This part closes the underside of a drone's hollow arm, keeps its wires in place and lets the motor breathe. Datum: hinge axis at x = 0, arm along +x, z = 0 at the arm's underside.
- The channel is 7.8 wide inside, but 6.5 up to x = 22. The hinge eye needs the space up to x = 6.3.
- The arm's underside lies at z = 2.5 up to x = 8 and slopes to 0 at x = 13.
- Motor pod: inside radius 11.5 about x = 82.5.
- A leg, 10.4 square, stands at (96.1, -4.7), turned 19°.
- Bosses at (30, 0) and (82.5, ±8.2) end at z = 2.7, for 1.7 x 5 screws with heads 3.2 x 1.4. No head may stand proud.
- Three 1.2 mm leads run at y = 2.6, z = 5 to 9, with a 0.8 mm aerial cable under them at z = 4.4 and two 0.5 mm lamp leads over them at z = 9.1 and 9.6. All must stay against the wall.
- Outdoor use, 50,000 a year.

A cover that lies inside the arm's walls, flush with its underside, needs no rim of its own. It is a 1.1 mm PC-ABS plate that follows the arm's step near the hinge and leaves about 0.15 mm to the walls. It is cut away round the leg.

Three sunk seats meet the bosses at z = 2.7. The screw heads bear at z = 1.6, so a 1.4 mm head stays inside the surface.

Pairs of posts at x = 20 and 48 rise to z = 10.2. They leave about 1.3 mm to the thicker wall at x = 20 and 1.9 mm at x = 48, so the 1.2 mm leads stay stacked there without being pinched. The aerial cable and both lamp leads stay with them. The upper lamp lead lies at z = 9.36 to 9.86 and could slip over posts that end at z = 9.4; these stand 0.34 mm higher than its top. The arm's roof lies above z = 12 there. Under the motor four slots of 8 × 1.5 mm let air through. All of this draws straight out of a two-part mould, with the parting at the outer face.

The model, in FreeCAD:

```python
"""Right front cover."""

import math
import FreeCAD as App
import Part
from FreeCAD import Vector

DRAFT = 0.7
SLOPE = math.tan(math.radians(DRAFT))
CLEAR = 1.9
WELL = 3.6
RIGHT, LEFT = 1, -1
SIDES = (RIGHT, LEFT)
ARM_L = 82.5
ARM_W = 10
ARM_H = 16
ARM_WALL = 1.1
EYE_R = 6.2
ROOT_LOW = 2.5
ROOT_WALL = 1.75
ROOT_RUN = 25
KEEL = 8  # where the underside steps down
STEP_RUN = 5
POD_R = 12.7
LEG_R = 14.4
LEG_TURN = -19
LEG_W = 10.4
LEG_ROUND = 3.2
COVER_SCREWS, COVER_WELL = [(30, 0), (ARM_L, 8.2), (ARM_L, -8.2)], 2.7
LEAD_CLIPS = (20, 48)
LEAD_Y = 2.6
POD_VENTS = 4


def centred(w, h):
    return [(-w / 2, -h / 2), (w / 2, -h / 2), (w / 2, h / 2), (-w / 2, h / 2)]


def outline(corners, z=0, inset=0):
    """A closed wire of lines through the counterclockwise corners (x, y), drawn inward by inset."""
    points = [Vector(x, y, z) for x, y in corners]
    moved = []
    for k, p in enumerate(points):
        a = (p - points[k - 1]).normalize()
        b = (points[(k + 1) % len(points)] - p).normalize()
        shift = inset / (1 + a.dot(b))
        moved.append(p + Vector(-a.y - b.y, a.x + b.x, 0) * shift)
    return Part.makePolygon(moved + moved[:1])


def drafted(corners, z0, z1, inset=0, slope=SLOPE):
    """Full size at z0, narrowing toward z1."""
    wires = [outline(corners, z0, inset), outline(corners, z1, inset + slope * abs(z1 - z0))]
    return Part.makeLoft(wires, True, True)


def peg(d, x, y, z0, z1):
    """A boss or a cored hole: diameter d at z0, narrowing toward z1."""
    return Part.makeCone(d / 2, d / 2 - SLOPE * (z1 - z0), z1 - z0, Vector(x, y, z0))


def keel_line(lift=0):
    return [Vector(x, -35, z + lift) for x, z in
            [(-30, ROOT_LOW), (KEEL, ROOT_LOW), (KEEL + STEP_RUN, 0), (ARM_L + 45, 0)]]


def root_walls(grow=0):
    """The arm's thicker walls next to the eye, for which the cover is cut narrower."""
    inner = ARM_W / 2 - ROOT_WALL - grow
    wall = drafted([(2, inner), (ROOT_RUN - 3, inner), (ROOT_RUN + grow, ARM_W / 2 - 0.9),
                    (ROOT_RUN + grow, ARM_W), (2, ARM_W)], ARM_H, -3, -0.1)
    return [wall, wall.mirror(Vector(0, 0, 0), Vector(0, 1, 0))]


def leg_opening():
    w = LEG_W + 0.4
    leg = Part.makeBox(w, w, 7, Vector(LEG_R - w / 2, -w / 2, -1))
    upright = [e for e in leg.Edges if e.BoundBox.ZLength > 6]
    leg = leg.makeFillet(LEG_ROUND, upright)
    leg.rotate(Vector(0, 0, 0), Vector(0, 0, 1), LEG_TURN)
    leg.translate(Vector(ARM_L, 0, 0))
    return leg


def vent(x, length=8, width=1.5):
    r = width / 2
    h = length / 2 - r
    a, b, c, d = Vector(x + r, -h, 0), Vector(x + r, h, 0), Vector(x - r, h, 0), Vector(x - r, -h, 0)
    wire = Part.Wire([
        Part.LineSegment(a, b).toShape(),
        Part.Arc(b, Vector(x, h + r, 0), c).toShape(),
        Part.LineSegment(c, d).toShape(),
        Part.Arc(d, Vector(x, -h - r, 0), a).toShape(),
    ])
    return Part.Face(wire).extrude(Vector(0, 0, ARM_WALL))


def arm_cover():
    gap = ARM_WALL + 0.12
    x0 = EYE_R + 0.4
    cover = Part.makeBox(ARM_L - 6 - x0, ARM_W - 2 * gap, 7, Vector(x0, gap - ARM_W / 2, -1))
    cover = cover.fuse(Part.makeCylinder(POD_R - gap - 0.15, 7, Vector(ARM_L, 0, -1))).removeSplitter()
    cover = cover.cut(root_walls(0.12))
    cover = cover.cut(leg_opening())

    band = keel_line() + keel_line(ARM_WALL)[::-1]
    floor = Part.Face(Part.makePolygon(band + band[:1])).extrude(Vector(0, 70, 0))
    cover = cover.common(floor)

    clips = []  # clip the leads to the arm's wall
    for x in LEAD_CLIPS:
        for way in SIDES:
            clip = drafted(centred(3, 1.3), 0.5, 10.2)  # past the upper lamp lead, whose top lies at 9.86
            clip.translate(Vector(x, way * (LEAD_Y - 1.25), 0))
            clips.append(clip)

    # sunk seats for the screws
    seats = [peg(WELL + 1.8, x, y, 0.5, COVER_WELL) for x, y in COVER_SCREWS]
    cover = cover.fuse(clips + seats).removeSplitter()
    cover = cover.cut([peg(WELL, x, y, 0, COVER_WELL - ARM_WALL) for x, y in COVER_SCREWS])
    cover = cover.cut([Part.makeCylinder(CLEAR / 2, COVER_WELL, Vector(x, y, 0)) for x, y in COVER_SCREWS])

    # air for the motor
    vents = [vent(ARM_L - 1 + 3 * (k - (POD_VENTS - 1) / 2)) for k in range(POD_VENTS)]
    return cover.cut(vents).removeSplitter()


result = arm_cover()
Part.show(result)
```
